A motor drive board in a closed robot joint loses about 5 W, and two of these pieces share the job of leading it into the housing. Zero is an M3 thread, 7 deep, in a flat of the housing; "inward" is toward the joint's axis.

- The board's underside lies at height 29.1. Its hot area runs from 4 mm outside the screw to 11 inside, 15 wide.
- A soft pad, 2 mm thick and 5 W/mK, goes between and wants about a quarter of squeeze.
- Inward of 3.9 mm lie a sheet edge and a swinging lever, which need the space up to height 14.
- The screw is driven from above, before the board goes on.
- Surroundings up to 50 °C.
- 12,000 a year.

The heat must go down outside the lever and still be collected from above it. That makes an upside-down L, the same all along its length. I extrude it in 6063, saw it to 15 mm and drill it.

The column is 7.5 x 15 mm. A 3 mm shelf reaches 7.5 mm inward at the top, with its underside at 24.6, about 10 mm over the lever. The top at 27.6 squeezes the pad from 2 to 1.5 mm.

Column and pad resist with about 1.2 and 1.5 K/W, the pad without what lies over the counterbore, so 2.5 W warms the board by some 7 K, and a little more for the shelf and the joint below. An M3x30 screw passes down the column with its head sunk in a counterbore, clear of the pad, and gets 6 mm of thread.

The part in build123d (millimetres):

```python
"""Heat bridge."""

from types import SimpleNamespace as Sizes
from build123d import *

CLEAR = {2: 2.4, 2.5: 2.9, 3: 3.4, 4: 4.5, 5: 5.5, 10: 11}
COUNTERBORE = {2.5: 5, 3: 5.9, 4: 7.4, 5: 8.9}
BRIDGE = Sizes(length=15, column=7.5, shelf=7.5, shelf_t=3, height=27.6, on_sleeve=2, screw=3.5, grip=24)
DOWN = (Align.CENTER, Align.CENTER, Align.MAX)
FLIP = Rot(180, 0, 0)


def bores(places, d, depth):
    with Locations(*places):
        Cylinder(d / 2, depth, align=DOWN, mode=Mode.SUBTRACT)


def sunk(places, d, grip, head_room):
    """Clearance holes with counterbores; the places lie under the screws' heads."""
    bores(places, CLEAR[d], grip)
    bores([p * FLIP for p in places], COUNTERBORE[d], head_room)


def heat_bridge_section():
    """An extruded angle: the column on the housing's rib, and a shelf that reaches in under the board's power stage."""
    b = BRIDGE
    with BuildSketch(Plane.XZ) as section:
        with Locations((-b.screw, b.height)):
            Rectangle(b.column, b.height, align=(Align.MIN, Align.MAX))
            Rectangle(b.shelf, b.shelf_t, align=Align.MAX)
        corners = section.vertices().sort_by_distance((-b.screw, b.height - b.shelf_t))
        fillet(corners[1:], 0.4)
        fillet(section.vertices().sort_by_distance(corners[0])[0], 2)
    return section.sketch


with BuildPart() as bridge:
    extrude(heat_bridge_section(), BRIDGE.length / 2, both=True)
    sunk([Pos(0, 0, BRIDGE.grip)], 3, BRIDGE.grip, BRIDGE.height - BRIDGE.grip)

result = bridge.part
```
